The left shin of a toy robot is two shells, and this is the outer one. Datum is the knee's axis in the seam plane. Three 3 mm steel pins cross the shin: at the knee, at the ankle 66 mm below and 5.5 mm behind it, and at a rear link 26 mm behind the knee. The shin turns on the first two; the third is fixed in it. Outside the seam, the thigh's knuckle (25.2 mm across) starts at 18.4 mm and the foot's (26.8 mm) at 14.5 mm. The link reaches to 5.5 mm, and a lever at the ankle to 3.3 mm; it stands up inside the shin to 59 mm above the ankle. A second lever, fixed to the thigh, ends at the seam, but its 4 mm stud, 11.5 mm below the knee, also reaches 3.3 mm. Motor leads pass down inside. The inner shell's two 2.6 mm screws arrive 18.5 mm ahead and 44 mm below, and 26 mm behind and 52 mm below. Each comes through a socket 0.8 mm deep that locates the tip of this shell's post. The ankle can be pulled fore and aft with 70 N. 100,000 a year.

A 70 N pull at the ankle turns the shin about the knee with 70 x 66 = 4,620 N mm. The rear link resists at 26 mm, so its pin takes about 178 N, half in each shell. In this shell the pin enters 3.2 mm, of which the hole's lead-in and the pin's chamfer take 0.6 mm: 89 / (3 x 2.6) gives 11 MPa, which ABS stands without a metal bush.

Each pin has a 7 mm boss rising from the wall. The knee and ankle holes taper for the mould and narrow to 3.12 mm at their outer ends, which limits how far the robot can rock. The link's hole is 2.96 mm and grips its pin.

At the knee a block 18 mm deep from the seam fits inside the thigh's knuckle with 0.4 mm to spare. At the ankle a neck 14 mm deep goes into the foot with 0.5 mm. Scoops in the calf clear both knuckles, and openings let the link, levers and leads through. Walls are 2 mm, and two posts take the screws. A shield on the front is raised by 1 mm.

CAD program (FreeCAD, mm):

```python
"""Left shin outer.
x runs outward from the seam, y backward and z up from the floor; the knee's axis is at y = -1, z = 114."""

import math
import FreeCAD as App
import Part
from FreeCAD import Vector


def both(half):
    """An outline that is symmetric about a = 0, from its half with a >= 0."""
    return [*half, *[(-p[0], *p[1:]) for p in reversed(half) if p[0]]]


def rect(a0, a1, b0, b1, r=0):
    return [(a0, b0, r), (a1, b0, r), (a1, b1, r), (a0, b1, r)]


WALL, DRAFT, POST_DRAFT, RIB_DRAFT = 2.0, 1.0, 0.75, 0.6
PILOT, PILOT_DEEP, POST = 2.15, 14, 5.4  # for 2.6 mm tapping screws
SOCKET = 0.8
PIN = 3.0
TIGHT = -0.04
CLOSE = 0.12
PIN_TIGHT = PIN + TIGHT
PIN_CLOSE = PIN + CLOSE
KNEE = (-1, 114)
ANKLE = (4.5, 48)
THIGH_X = 43
LEG_X = 46
LINK_LOW = (25, 114)
LINK_HALF = 8.5
LEVER_THICK = 3
KNEE_R = 12.6
KNEE_HALF = 18
ANKLE_R = 13.4
ANKLE_HALF = 14
SHIN_ROWS = [(52, [(-27.6, 0), (-26.8, 8), (-23.5, 16), (-11, 21), (12, 21), (28, 13), (33.5, 0)]),
             (64, [(-30, 0), (-29, 9), (-25.5, 18.5), (-12.5, 25), (12, 25), (30, 15), (35.3, 0)]),
             (78, [(-30.6, 0), (-29.6, 10), (-25.8, 20.5), (-13.5, 29.5), (11.5, 29.5), (29, 17), (34, 0)]),
             (92, [(-28, 0), (-27.2, 9), (-24.3, 18.5), (-13.3, 25.3), (11, 25.3), (25.5, 16), (30.5, 0)]),
             (106, [(-23.3, 0), (-22.9, 8), (-21.9, 17), (-13, 21), (10.5, 21), (20, 15), (23.5, 0)])]
SHIN_TOP = [(-20.8, 101), (-20.8, 117, 5), (-12, 124, 6), (4, 124, 6), (11, 118, 4), (30.5, 118.5, 2), (30.5, 106, 2), (24, 96)]
SHIN_NECK, SHIN_SCREWS = (-19, 22, 41), [(-19.5, 70), (25, 62)]
SHIELD = [(0, 62, 9), (14, 76, 25), (17.5, 102.3), (0, 103)]


def tan(degrees):
    return math.tan(math.radians(degrees))


def spot(axis, a, b, h):
    """The point h along the axis; a and b are the other two coordinates, in the order x, y, z."""
    return Vector(*{"x": (h, a, b), "y": (a, h, b), "z": (a, b, h)}[axis])


def outline(axis, corners, h, grow=0):
    """A closed wire across the axis through corners (a, b) or (a, b, radius), moved outward by grow."""
    flat = [Vector(c[0], c[1], 0) for c in corners]
    turn = math.copysign(1, sum(p.cross(q).z for p, q in zip(flat, flat[1:] + flat[:1])))
    runs = []
    for k, p in enumerate(flat):
        come, go = (p - flat[k - 1]).normalize(), (flat[(k + 1) % len(flat)] - p).normalize()
        p = p + Vector(come.y + go.y, -come.x - go.x, 0) * (turn * grow / (1 + come.dot(go)))
        if len(corners[k]) > 2 and corners[k][2]:
            r = max(corners[k][2] + grow * math.copysign(1, turn * come.cross(go).z), 0.1)
            half = math.acos(come.dot(go)) / 2
            reach = r * math.tan(half)
            middle = p + (go - come).normalize() * (r * (1 / math.cos(half) - 1))
            runs.append([p - come * reach, middle, p + go * reach])
        else:
            runs.append([p])
    runs = [[spot(axis, p.x, p.y, h) for p in run] for run in runs]
    edges = []
    for run, after in zip(runs, runs[1:] + runs[:1]):
        if len(run) > 1:
            edges.append(Part.Arc(*run).toShape())
        edges.append(Part.LineSegment(run[-1], after[0]).toShape())
    return Part.Wire(edges)


def pad(axis, corners, h0, h1, draft=DRAFT, grow=0):
    """The outline extruded from h0 to h1; it narrows on the way by the draft, or widens if that is negative."""
    start = outline(axis, corners, h0, grow)
    if not draft:
        return Part.Face(start).extrude(spot(axis, 0, 0, h1 - h0))
    return Part.makeLoft([start, outline(axis, corners, h1, grow - abs(h1 - h0) * tan(draft))], True, True)


def turned(centre, profile):
    """The closed profile of corners (radius, h) revolved about a line along x."""
    points = [Vector(h, centre[0], centre[1] - r) for r, h in profile]
    face = Part.Face(Part.makePolygon(points + points[:1]))
    return face.revolve(Vector(0, *centre), Vector(1, 0, 0), 360)


def peg(centre, h0, h1, d, draft=0):
    """A round peg or hole, d across at h0, that narrows toward h1 by the draft."""
    return turned(centre, [(0, h0), (d / 2, h0), (d / 2 - abs(h1 - h0) * tan(draft), h1), (0, h1)])


def offset(net, grow):
    """The net of a skin moved outward along its normals. Its rims stay in the parting plane, and its end rows stay flat."""
    last, wide = len(net) - 1, len(net[0]) - 1
    moved = []
    for i, row in enumerate(net):
        moved.append([])
        for j, p in enumerate(row):
            normals = [(net[a + 1][b] - net[a][b + 1]).cross(net[a + 1][b + 1] - net[a][b]).normalize()
                       for a in (i - 1, i) for b in (j - 1, j) if 0 <= a < last and 0 <= b < wide]
            n = sum(normals, Vector())
            n = Vector(n.x, n.y if 0 < j < wide else 0, n.z).normalize()
            way = n * (len(normals) / sum(n.dot(m) for m in normals))
            if i in (0, last):
                level, end = Vector(n.x, n.y, 0), 1 if i else -1
                way = level * ((way.Length - n.z * end) / level.Length**2) + Vector(0, 0, end)
            moved[-1].append(p + way * grow)
    return moved


def skin(rows, grow=0, corners=(), creases=()):
    """Half of a sculpted body, standing on its parting plane. Each row is (s, points): s runs up z, and each point is (across, height),
    along y and x. The surface is smooth but for the columns in corners and the rows in creases; grow thickens it, and both ends take draft."""
    middle, half = (rows[0][0] + rows[-1][0]) / 2, (rows[-1][0] - rows[0][0]) / 2
    net = [[Vector(p[0], p[1], s) for p in points] for s, points in rows]
    net = offset(net, grow) if grow else net
    columns, bands = [0, *corners, len(net[0]) - 1], [0, *creases, len(net) - 1]
    guide = net[len(net) // 2]
    pace = [sum((guide[k + 1] - guide[k]).Length ** 0.5 for k in range(j)) for j in range(len(guide))]

    def framed(p, s):
        return Vector(p.y, p.x, p.z - p.y * tan(DRAFT) * (s - middle) / half)

    def leaving(row, k, way):
        """A row's tangent at the end k of a smooth stretch. At the rim it keeps leaning in, for draft."""
        near, far = [(row[k + way * n] - row[k + way * (n - 1)]) * (1 / (pace[k + way * n] - pace[k + way * (n - 1)])) for n in (1, 2)]
        if k in (0, len(row) - 1):
            rise = Vector(0, near.y, 0)
            return rise + (near - rise) * (0.5 if (near - rise).Length > rise.Length * tan(3) else 1)
        return near + (near - far) * ((pace[k + way] - pace[k]) / (pace[k + 2 * way] - pace[k]))

    def curve(row, s, a, b):
        """A line between two points, or a cubic spline through three with its end tangents."""
        points = [framed(p, s) for p in row[a:b + 1]]
        if b - a == 1:
            return Part.LineSegment(*points).toShape()
        t0, t1, t2 = pace[a:b + 1]
        w = (t1 - t0) / (t2 - t0)
        first = points[0] + framed(leaving(row, a, 1), s) * ((t1 - t0) / 3)
        last = points[2] - framed(leaving(row, b, -1), s) * ((t2 - t1) / 3)
        centre = (points[1] - first * (1 - w)**2 - last * w**2) * (1 / (2 * w * (1 - w)))
        spline = Part.BSplineCurve()
        spline.buildFromPolesMultsKnots([points[0], first, centre, last, points[2]], [4, 1, 4], [t0, t1, t2], False, 3)
        return spline.toShape()

    sections = [[curve(row, s, a, b) for a, b in zip(columns, columns[1:])] for row, (s, _) in zip(net, rows)]
    wires = [Part.Wire(edges) for edges in sections]
    faces = [f for a, b in zip(bands, bands[1:]) for f in Part.makeLoft(wires[a:b + 1], False, False, False, 8).Faces]
    closers = [Part.LineSegment(framed(row[-1], middle), framed(row[0], middle)).toShape() for row in (net[0], net[-1])]
    rim = [e for f in faces for e in f.Edges if abs(e.CenterOfMass.x) < 1e-5]
    faces += [Part.Face(Part.Wire([*sections[0], closers[0]])), Part.Face(Part.Wire([*sections[-1], closers[1]])),
              Part.Face(Part.Wire(Part.sortEdges([*rim, *closers])[0]))]
    sewn = Part.makeCompound(faces)
    sewn.sewShape(1e-5)
    return Part.makeSolid(sewn.Shells[0])


def hollow(room, *keep):
    """A shell's room, less the posts and ribs that stand in it."""
    for solid in keep:
        room = room.cut(solid)
    return room


def pilot_post(centre, length=45):
    """A post with a pilot hole and its lead-in, for a tapping screw that comes from the other shell."""
    top = -SOCKET
    foot, deep = top + length, top + PILOT_DEEP
    return turned(centre, [(0, foot), (0, deep), (PILOT / 2 - PILOT_DEEP * tan(POST_DRAFT), deep), (PILOT / 2, top + 0.3),
                           (PILOT / 2 + 0.25, top), (POST / 2, top), (POST / 2 + length * tan(POST_DRAFT), foot)])


def pin_hole(centre, mouth, end, d, draft=RIB_DRAFT):
    """A cored hole for a steel pin, d across at its far end, with a lead-in. One that grips has no draft."""
    r = d / 2 + (end - mouth) * tan(draft)
    return turned(centre, [(0, mouth - 0.2), (r + 0.3, mouth - 0.2), (r + 0.3, mouth), (r, mouth + 0.3), (d / 2, end), (0, end)])


def shin_skin(grow=0):
    return skin(SHIN_ROWS, grow, (2, 3, 4), (2,))


def shin_ends(wall=0):
    """The block between the knee's knuckles, and the neck that goes into the foot."""
    front, back, low = SHIN_NECK
    block = pad("x", SHIN_TOP, 0, KNEE_HALF - wall, grow=-wall)
    # behind the knee it narrows toward the rear link
    block = block.cut(pad("z", [(KNEE_HALF + 1, 10), (KNEE_HALF - 7, 34), (30, 34)], 90, 130, 0, wall))
    return [block, pad("x", rect(front, back, low, 60, 3), 0, ANKLE_HALF - wall, grow=-wall)]


def shin_scoops(wall=0):
    """Room for the knuckles of thigh and foot."""
    return [peg(at, half - wall, 40, 2 * (r + 0.6 + wall), -3) for at, half, r in ((KNEE, KNEE_HALF, KNEE_R), (ANKLE, ANKLE_HALF, ANKLE_R))]


def shin_openings():
    """For the rear link, the levers and the leads."""
    front, back, low = SHIN_NECK
    return [pad("x", [(-13, 130), (-13, 115), (20, 115), (26, 108.5), (36, 108.5), (36, 130)], 0, LINK_HALF + 0.6 - (LEG_X - THIGH_X)),
            pad("x", rect(front + 4, back - 4, low - 3, low + 4), 0, ANKLE_HALF - WALL - 0.1)]


def shin_pivots():
    """Each pivot's place, where its boss starts and where its hole ends, and the size of the hole."""
    link = LINK_HALF + 0.3 - (LEG_X - THIGH_X)
    return [(KNEE, 0.3, KNEE_HALF, PIN_CLOSE), (ANKLE, LEVER_THICK + 0.6, ANKLE_HALF, PIN_CLOSE), (LINK_LOW, link, link + 3.4, PIN_TIGHT)]


posts = [pilot_post(at) for at in SHIN_SCREWS]
bosses = [peg(at, start, 40, 7, -POST_DRAFT) for at, start, _, _ in shin_pivots()]

shield = shin_skin(1).common(pad("y", both(SHIELD), -15, -40, 10, 2))
shell = shin_skin().fuse([*shin_ends(), shield]).removeSplitter()
shell = shell.cut(shin_scoops())
room = hollow(shin_skin(-WALL), *shin_scoops(WALL)).fuse(shin_ends(WALL))
shell = shell.cut(hollow(room, *posts, *bosses))
shell = shell.cut(shin_openings())
shell = shell.fuse(bosses[2].common(shin_ends(1)[0])).removeSplitter()
shell = shell.cut([pin_hole(at, start, end, d, RIB_DRAFT * (d > PIN)) for at, start, end, d in shin_pivots()])

# the posts reach past the seam into the other shell's sockets
beyond = Part.makeBox(500, 1000, 1000, Vector(-500, -500, -500))
shell = shell.fuse([p.common(beyond) for p in posts])

result = shell.removeSplitter()
Part.show(result)
```
